- Job: in an automatic crane hook, hold the spring-loaded lock in its drawn-out place until the closing jaw trips it.
- Datum: the axis of a fixed 20 mm pin, turned to 19.94 mm, on which the part swings; x to the right, y up.
- The lock carries a 10 mm cross pin. Drawn out, it stands at (-90.6, 2.0). Released, it swings to (-45.4, 8.8) on a radius of 150 mm about (-90, 152).
- Springs push the cross pin toward the released place with 56 N.
- The jaw's nose comes up from below. At 90° of its swing it reaches (-46, -29), and it rises about 7 mm more.
- Two buffers on the fixed pin leave 6 mm of width.
- The part must fall back into place by its own weight, in rain and without care.
- 100 a year.

The cross pin has to be blocked on its way to the right, and freed by a small lift from below. I cut a flat lever from 5 mm stainless 304 by laser, which leaves 0.5 mm of play at each buffer. The eye is drilled and reamed to 20 mm afterwards, as it is a bearing.

A lip lies on top of the cross pin, and a step 9 mm deep stands in front of it. The step is undercut by 4°, so the springs' 56 N draws the pawl down and it can't creep off. It starts 1 mm clear of the drawn-out pin, so the pawl can drop in behind it.

A heel of 8 mm radius at (-46, -21) meets the jaw's nose. It is 0.6 times as far from the axis as the step, so 7 mm of lift at the heel becomes about 12 mm there, more than the step's depth. Once free, the cross pin runs along the underside and carries the pawl.

CAD program (CadQuery, mm):

```python
"""Pawl. About the fixed pin. Its lip lies on the lock's cross pin, and its step is undercut, so that the lock's springs draw it down."""

import math
import cadquery as cq


def swung(point, angle, about=(0, 0)):
    """A point of the plane, turned anticlockwise about another."""
    x, y = point[0] - about[0], point[1] - about[1]
    c, s = math.cos(math.radians(angle)), math.sin(math.radians(angle))
    return about[0] + c * x - s * y, about[1] + s * x + c * y


def along(point, length, angle):
    return swung((point[0] + length, point[1]), angle, point)


def bearing(start, end):
    return math.degrees(math.atan2(end[1] - start[1], end[0] - start[0]))


def local(point, origin, angle):
    """A place as a piece sees it that stands at origin, turned by angle."""
    return swung((point[0] - origin[0], point[1] - origin[1]), -angle)


JAW_AT = (150, -227.5)
JAW_SEATED = 88
NOTCH_AT = (180, -467.5)
STOP_AT = (-89, -128)
STOP_D = 20
LOCK_AT, LOCK_SWING = (-179, 24), 17.5
FOOT_SHUT = swung(NOTCH_AT, -JAW_SEATED, JAW_AT)
LOCK_SHUT = bearing(LOCK_AT, FOOT_SHUT) + 90
LOCK_OPEN = LOCK_SHUT - LOCK_SWING
CROSS_PIN_D = 10
SPRING_PIN = (0, -150)


def on_lock(point, angle=LOCK_OPEN):
    return swung((LOCK_AT[0] + point[0], LOCK_AT[1] + point[1]), angle, LOCK_AT)


PAWL_T = 5
PAWL_HUB_R = 13.5
PAWL_PLAY = 1
PAWL_STEP = 9
PAWL_UNDERCUT = 4
PAWL_HEEL = (-46, -21)
PAWL_HEEL_R = 8


def rounded(corners):
    """A polygon of (x, y, radius) corners."""
    points = [corner[:2] for corner in corners]
    sketch = cq.Sketch().polygon(points + points[:1])
    for x, y, radius in corners:
        if radius:
            sketch.reset().vertices(cq.selectors.NearestToPointSelector((x, y, 0))).fillet(radius)
    return sketch.reset()


(x, y), (heel_x, heel_y) = local(on_lock(SPRING_PIN), STOP_AT, 0), PAWL_HEEL
lip, shut = y + CROSS_PIN_D / 2, local(on_lock(SPRING_PIN, LOCK_SHUT), STOP_AT, 0)
step = along((x + CROSS_PIN_D / 2 + PAWL_PLAY, y), CROSS_PIN_D / 2 / math.cos(math.radians(PAWL_UNDERCUT)), 90 - PAWL_UNDERCUT)
outline = rounded([(0, PAWL_HUB_R, 0), (shut[0], shut[1] + 14, 30), (x - 6, lip + 6, 4), (x - 6, lip, 1), (*step, 0.5), (*along(step, -PAWL_STEP, 90 - PAWL_UNDERCUT), 0.5),
                   (shut[0] + 16, shut[1] + 5, 6), (shut[0] + 16, heel_y + 12, 6), (heel_x, heel_y + 5, 0), (heel_x, heel_y - 4, 0), (0, -PAWL_HUB_R, 0)])
pawl = (
    cq.Workplane("XY")
    .placeSketch(outline)
    .extrude(PAWL_T)
    .union(cq.Workplane("XY").circle(PAWL_HUB_R).extrude(PAWL_T))
    .union(cq.Workplane("XY").center(*PAWL_HEEL).circle(PAWL_HEEL_R).extrude(PAWL_T))
    .faces(">Z")
    .workplane(origin=(0, 0, 0))
    .hole(STOP_D)
)

result = pawl
```
